On a gas panel, this part takes gas from a valve and hands it to a flow controller beside it. Both sit on top of it and seal downward. Datum: x = 0 midway between two stations 30.5 mm apart, z = 0 on the deck.

- The valve's outlet port is at x = -7.5, with two M4 screws at x = -4.35, y = ±10.9.
- The controller's inlet port is at x = 5.85, with two M4 screws at x = 5.85, y = ±10.9.
- Both undersides are at z = 15. The screws reach 5 mm below that.
- Each port takes a metal C-seal in a recess 7.4 mm wide and 0.6 mm deep. Helium must reach the seal from outside.
- The part before it ends at x = -11.65. Neighbouring lines start at y = ±16.25.
- The deck is 2.5 mm steel, and can be tapped where needed.
- It carries clean process gas, from vacuum to 10 bar.
- 1,500 a year.

Two ports face up and nothing may leak between them, so the passage has to be drilled from the ports themselves. I mill the block from 316L bar and electropolish it. Two 3 mm holes slant down from the ports and meet at z = 3. They need no plug or weld, and almost 2 mm of floor remains.

The body is 22.2 x 28.5 x 15 mm. It ends at x = -11.1, clear of the part before it. Both ports lie within that length, so a plain rectangle is enough.

Four M4 holes are tapped 7 mm deep for the 5 mm of screw. Two M3 screws at x = 0, y = ±6.5 hold the block to the deck. Their heads sink into 3.5 mm counterbores, below the components. Each 7.4 mm seal recess has a groove 3 mm wide and 0.4 mm deep out to the block's end, for the helium test.

CAD program (FreeCAD, mm):

```python
"""Controller block."""

from math import radians, tan

import FreeCAD as App
import Part
from FreeCAD import Vector

PITCH = 30.5
BASE = 28.5
BOLT = 10.9
PORT = 7.75
BORE = 4.6
SEAL_D = 7.4
SEAL_DEEP = 0.6
MFC_PORTS = 79.8  # MFC down port 80
CLOSE_M3 = 3.2
CORE_M4 = 3.3
TAP_DEEP = 7
CORE_DEEP = 9.5
POINT = tan(radians(31))  # a drill's point, per mm of radius
PILOT, VEE_D, VEE_Z = 2, 3, 3  # slanted passages, and the height at which they meet
BLOCK_H = 15
BLOCK_CORNER = 0.5
MOUNT_Y = 6.5
MOUNT_SINK = 6
MOUNT_DEEP = 3.5
LAND, LEAK_W, LEAK_DEEP = 3.6, 3, 0.4  # from a port to the end of its block, and the leak-test groove there
CENTRE = PITCH / 2  # from the middle of a block to a centre port, then to a side port, a controller's port, screws and ends
NEAR, MFC_NEAR, INNER = CENTRE - PORT, (3 * PITCH - MFC_PORTS) / 2, CENTRE - BOLT
END = NEAR + LAND
CONTROLLER = dict(ends=(-END, END), ports=(-NEAR, MFC_NEAR), bolts=[(-INNER, BOLT), (MFC_NEAR, BOLT)])
DOWN = Vector(0, 0, -1)


def drilled(body, at, along, d, depth):
    body = body.cut(Part.makeCylinder(d / 2, depth, at, along))
    return body.cut(Part.makeCone(d / 2, 0, d / 2 * POINT, at + along * depth, along))


def tapped_m4(body, at, along):
    body = drilled(body, at, along, CORE_M4, CORE_DEEP)
    return body.cut(Part.makeCylinder(2, TAP_DEEP, at, along))


def slant(start, end):
    """A slanted hole between two points (x, z): at, along, d, depth."""
    way = Vector(end[0] - start[0], 0, end[1] - start[1])
    depth = way.Length + 0.3
    return Vector(start[0], 0, start[1]), way.normalize(), VEE_D, depth


def vee(xs, z=BLOCK_H - SEAL_DEEP, low=VEE_Z):
    """Two slanted holes that meet between two ports."""
    return [slant((x, z), (sum(xs) / 2, low)) for x in xs]


def block(ends, ports, bolts):
    """Its screws place it within 0.1; the two seals of a component allow 0.4."""
    left, right = ends
    y, c = BASE / 2, BLOCK_CORNER
    plan = Part.makePolygon([
        Vector(left + c, -y, 0),
        Vector(right - c, -y, 0),
        Vector(right, -y + c, 0),
        Vector(right, y - c, 0),
        Vector(right - c, y, 0),
        Vector(left + c, y, 0),
        Vector(left, y - c, 0),
        Vector(left, -y + c, 0),
        Vector(left + c, -y, 0),
    ])
    body = Part.Face(plan).extrude(Vector(0, 0, BLOCK_H))

    for y in (-MOUNT_Y, MOUNT_Y):
        top = Vector(0, y, BLOCK_H)
        body = body.cut(Part.makeCylinder(MOUNT_SINK / 2, MOUNT_DEEP, top, DOWN))
        body = body.cut(Part.makeCylinder(CLOSE_M3 / 2, BLOCK_H + 1, top, DOWN))

    for x, y in bolts:
        for side in (-1, 1):
            body = tapped_m4(body, Vector(x, side * y, BLOCK_H), DOWN)

    for x in ports:
        top = Vector(x, 0, BLOCK_H)
        body = body.cut(Part.makeCylinder(SEAL_D / 2, SEAL_DEEP, top, DOWN))
        groove_x = x if x > 0 else x - SEAL_D
        body = body.cut(Part.makeBox(SEAL_D, LEAK_W, LEAK_DEEP, Vector(groove_x, -LEAK_W / 2, BLOCK_H - LEAK_DEEP)))
        body = drilled(body, top, DOWN, BORE, PILOT)

    for hole in vee(ports):
        body = drilled(body, *hole)
    return body.removeSplitter()


result = block(**CONTROLLER)
Part.show(result)
```
